A cleaning robot drags this cloth over hard floors to wipe them, dry or damp, and its owner peels it off to wash it; 50,000 are needed a year with new robots. It covers the underside of a plate 45 mm long in the direction of travel and 164 mm wide, with 5 mm corners, which is faced with hook tape and rides 2.8 mm above the floor on soft springs that let it rise 5 mm. A 7 mm strip along the plate's rear edge runs on 18 mm past each side and needs no cover.

The cloth has to reach the floor without lifting the robot. At 3 mm it is 0.2 mm thicker than the gap, so it touches a flat floor, and the springs take up the difference and small bumps.

It measures 47 by 166 mm, 1 mm more than the plate all round. A cloth put on slightly askew still covers the whole plate.

Felt holds fine dust and some water, and its fibres grip the hook tape, so it needs no sewn backing or fasteners. A plain outline with rounded corners is cut from sheet in one stroke of a steel-rule die.

CAD program (OpenSCAD, mm):

```openscad
// Mop cloth.

$fn = 96;

MOP = [52, 97, -82, 82];  // the plate's front, rear, left and right edges
MOP_Z = 2.8;              // its height above the floor (z = 0)
CLOTH_T = 3;              // the cloth's thickness
MOP_R = 5;                // the plate's corner radius
OVERHANG = 1;             // how far the cloth reaches past the plate

module rect(x0, x1, y0, y1, r = 0) {
    translate([x0 + r, y0 + r])
        square([x1 - x0 - 2 * r, y1 - y0 - 2 * r]);
}

module cloth() {
    translate([0, 0, MOP_Z - CLOTH_T])
        linear_extrude(height = CLOTH_T)
            offset(r = MOP_R + OVERHANG)
                rect(MOP[0], MOP[1], MOP[2], MOP[3], MOP_R);
}

cloth();
```
